This piece joins a rover's axle tube to a wheel drive that sits lower down, and takes two suspension rods.

Coordinates are from the wheel's axis: first away from the chassis, then up.
- Wheel drive, on the outer side: a 119.95 mm round foot to be centred, with six M5 threads on a 109 mm circle, the first at 0 degrees.
- Its lead, with a 24 mm plug, passes through at (0, −17).
- The aluminium axle tube, 76 mm outside, meets the inner side at (20, 162) and stays there for good. Both its ends get closed.
- M6 rod-end bolts at (−70, 78) and (−58, 150).
- A roof plate lies on top at 200 mm up, from −22 to 65 mm.
- A 6 mm aluminium rib is welded on edge up the side at 65 mm, from the axis to the roof. It is 14 mm deep at the axis, 32 mm at 76 mm up and 38 mm at the top.
- Nothing may hang lower than 80 mm below the axis.
- Loads: 600 N upward, 108 mm outboard; 52.5 N m of drive torque.
- Six a year, for dusty ground.

All the interfaces lie in one plane, so an 8 mm plate of 6061-T6 joins them: laser-cut, welded, then machined. It isn't strong enough without the rib. The wheel's load bends it with 600 × 0.108 = 65 N m, and beside the window only 59 mm of its width is left: 65,000 / (59 × 8² / 6) = 103 MPa, while 6061 softened by welding yields at about 110 MPa. The rib is at least 32 mm deep there, and would carry the bending alone with 65,000 / (6 × 32² / 6) = 63 MPa. The hub's seat and the rod eyes are cut after welding, because heat would pull them out of line.

The seat is a 120 mm H7 recess, 2 mm deep, with a 0.5 mm lead-in. It centres the drive. The six screws share the torque: 52.5 / 0.0545 / 6 = 160 N each. Their countersunk heads lie flush on the inner side.

The outline is a 65 mm radius round the hub, a straight top at 200 mm, and a 13 mm radius round each 6.1 mm eye, blended with hollows. A window between hub and tube saves about 55 g and stops 10 mm below the tube. A 28 mm port passes the plug. An 8 mm hole at the tube's centre vents it during welding.

CAD program (CadQuery, mm):

```python
"""Knuckle plate. The wheel's side is at z = KNUCKLE_T."""

import math
import cadquery as cq

CLEAR = {3: 3.4, 4: 4.5, 5: 5.5, 6: 6.6, 8: 9}  # clearance holes, ISO 273 medium
HUB_D = 120
HUB_SCREWS = 6
HUB_SCREW_R = 54.5
HUB_SCREW_SINK = 11.2
TUBE_AT = (20, 162)
KNUCKLE_T = 8
KNUCKLE_R = 65
KNUCKLE_TOP = 200
KNUCKLE_RECESS = 2
KNUCKLE_U = (-22, KNUCKLE_R)  # ends of the top edge
KNUCKLE_WINDOW, KNUCKLE_WINDOW_R = [(-32, 76), (44, 76), (44, 114), (-20, 114)], 8
HUB_GLAND_AT, KNUCKLE_PORT, VENT = (0, -17), 28, 8  # the wheel's lead and its plug pass through the port
KNUCKLE_LEAD_IN = 0.5
LOWER_EYE = (-70, 78)
PUSH_EYE = (-58, 150)
EYE_HOLE = 6.1


def polar(radius, angle):
    return radius * math.cos(math.radians(angle)), radius * math.sin(math.radians(angle))


def belt(circles):
    """The outline that a belt takes anticlockwise round (x, y, radius); a negative radius is a hollow, 0 a corner."""
    runs = []
    for (x0, y0, r0), (x1, y1, r1) in zip(circles, circles[1:] + circles[:1]):
        side = cq.Vector(polar(1, math.degrees(math.atan2(y1 - y0, x1 - x0) - math.acos((r0 - r1) / math.hypot(x1 - x0, y1 - y0)))))
        runs.append((cq.Vector(x0, y0) + side * r0, cq.Vector(x1, y1) + side * r1))
    path = cq.Workplane("XY").moveTo(runs[0][0].x, runs[0][0].y)
    for (_, end), (following, _) in zip(runs, runs[1:] + runs[:1]):
        path = path.lineTo(end.x, end.y)
        if (following - end).Length > 1e-6:
            path = path.tangentArcPoint((following.x, following.y), relative=False)
    return path.close()


def knuckle_blank():
    """The laser-cut plate, in (u, v)."""
    window = cq.Workplane("XY").polyline(KNUCKLE_WINDOW).close().extrude(KNUCKLE_T).edges("|Z").fillet(KNUCKLE_WINDOW_R)
    return (
        belt([(0, 0, KNUCKLE_R), (KNUCKLE_U[1], KNUCKLE_TOP, 0), (KNUCKLE_U[0], KNUCKLE_TOP, 0), (-42, 186, -20), (*PUSH_EYE, 13), (-78, 116, -20), (*LOWER_EYE, 13), (-92, 40, -24)])
        .pushPoints([TUBE_AT])
        .circle(VENT / 2)
        .pushPoints([HUB_GLAND_AT])
        .circle(KNUCKLE_PORT / 2)
        .extrude(KNUCKLE_T)
        .cut(window)
    )


plate = (
    knuckle_blank()
    .faces(">Z")
    .workplane(origin=(0, 0, 0))
    .circle(HUB_D / 2)
    .cutBlind(-KNUCKLE_RECESS)  # H7 pilot for the wheel drive
    .faces(">Z")
    .edges("%CIRCLE")
    .filter(lambda edge: abs(2 * edge.radius() - HUB_D) < 0.01)
    .chamfer(KNUCKLE_LEAD_IN)
    .pushPoints([LOWER_EYE, PUSH_EYE])
    .hole(EYE_HOLE)
    .faces("<Z")
    .workplane(origin=(0, 0, 0))
    .polarArray(HUB_SCREW_R, 90 + 180 / HUB_SCREWS, 360, HUB_SCREWS)
    .cskHole(CLEAR[5], HUB_SCREW_SINK, 90)
)

result = plate
```
